A drone's two outer wings plug into its centre section on carbon tubes of 19.75 mm, and one guide has to receive both. Measured from the centreline, the joint faces are at ±327 mm and each tube reaches in to 97 mm. Ribs 3 mm thick hold the guide at ±130 mm, and others stand just inside the joint faces. A spar's face passes 12.5 mm ahead of the axis. In a 4 g pull-up each wing brings 98 N m, so the tube's inner end presses on the guide with about 430 N. The wings go on and off for every trip, in dust and damp. Yearly need: 120.

The tubes must slide by hand without rattling, so the bore is 20 mm, which leaves 0.25 mm. A 1 mm wall brings the outside to 22 mm and clears the spar by 1.5 mm.

The tubes carry most of the bending themselves. The sleeve only spans the 33 mm from a tube's end to the nearest rib: 430 N × 33 mm is 14 N m, and over 331 mm³ that makes about 43 MPa. Rolled phenolic laminate tube stands that, does not corrode and bonds to plywood.

I use one length right through, so that both wings line up on one bore. It is sawn to 653 mm and ends 0.5 mm inside each joint face, where it can't hold the wings apart. Both mouths have a 0.6 mm chamfer to lead the tubes in.

CAD program (build123d, mm):

```python
"""Joiner sleeve. It lies along Z with one end at z = 0, so the aircraft's centreline is at z = 326.5."""

from build123d import *

JOINT_X = 327
JOINER_D = 20
SLEEVE_D, SLEEVE_MOUTH = 22, 0.6
CUT = Mode.SUBTRACT


def tube(d, bore, length):
    with BuildPart() as part:
        with BuildSketch():
            Circle(d / 2)
            Circle(bore / 2, mode=CUT)
        extrude(amount=length)
    return part.part


SLEEVE_L = 2 * (JOINT_X - 0.5)

with BuildPart() as sleeve:
    add(tube(SLEEVE_D, JOINER_D, SLEEVE_L))
    chamfer(sleeve.edges().filter_by(GeomType.CIRCLE).group_by(SortBy.RADIUS)[0], SLEEVE_MOUTH)

result = sleeve.part
```
